Three insulated wires, each 1.2 mm across and lying side by side, leave a small servo through its 1 mm thick end wall. The seal between wires and wall must keep out dust and light rain, stop the edge from chafing the wires, and stay put when the lead is tugged from outside.

The opening is a slot 5.2 mm wide with 0.5 mm corner radii at its closed end. The seal slides in from the open end with the wires already through it; a cover then closes the slot to a height of 2.45 mm. Grease is present inside the housing, and 100,000 are needed each year.

Grease inside the housing points to nitrile rubber, which resists it. Compression moulding suits a part this small, with the parting at the flange's face.

The nose is 5.2 mm wide to fill the slot and 2.8 mm high, so closing the cover squeezes it by 0.35 mm. The wires pass through one flat opening, 3.6 x 1.2 mm, with 0.8 mm of rubber above and below. The squeeze is taken by that 1.6 mm of rubber, about a fifth of its thickness, and presses it onto wires and wall together.

A flange 0.9 mm thick and 3.8 mm high lies against the inside of the wall. It is 1 mm higher than the nose, so a tug on the lead pulls it against the wall instead of through the slot. The nose runs 0.4 mm past the outer face, so the wires bend over rubber and not over the edge.

The model, in build123d:

```python
"""Grommet. Along z from the flange, which lies against the inside of the end wall."""

from build123d import *

WALL = 1
DRAFT = 0.5
EDGE_R = 0.2
CORE_D = 1.2
GROMMET_W, GROMMET_H, GROMMET_R, GROMMET_PROUD = 5.2, 2.8, 0.5, 0.4
GROMMET_FLANGE_H = 3.8
GROMMET_FLANGE_T = 0.9


def up(z):
    return Plane.XY.offset(z)


def drafted(sketch, z0, z1, angle=DRAFT):
    """An outline drawn from z0 to z1, narrowing by the mould's draft."""
    with BuildPart() as prism:
        extrude(up(z0) * sketch, amount=z1 - z0, dir=(0, 0, 1))
        draft(prism.faces().filter_by(Plane.XY, reverse=True), up(z0), angle if z1 > z0 else -angle)
    return prism.part


def eased(body, end=-1):
    """The body with the edges of its top face (or, at end 0, its bottom face) rounded."""
    with BuildPart() as rounded:
        add(body)
        fillet(rounded.faces().sort_by(Axis.Z)[end].edges(), EDGE_R)
    return rounded.part


with BuildSketch() as nose:
    RectangleRounded(GROMMET_H, GROMMET_W, GROMMET_R)
with BuildSketch() as flange:
    RectangleRounded(GROMMET_FLANGE_H, GROMMET_W + 0.2, GROMMET_R)
with BuildPart() as grommet:
    add(eased(drafted(nose.sketch, 0, WALL + GROMMET_PROUD)))
    add(drafted(flange.sketch, 0, -GROMMET_FLANGE_T))
    with BuildSketch():
        SlotOverall(3 * CORE_D, CORE_D, rotation=90)
    extrude(amount=WALL + GROMMET_PROUD, both=True, mode=Mode.SUBTRACT)

result = grommet.part
```
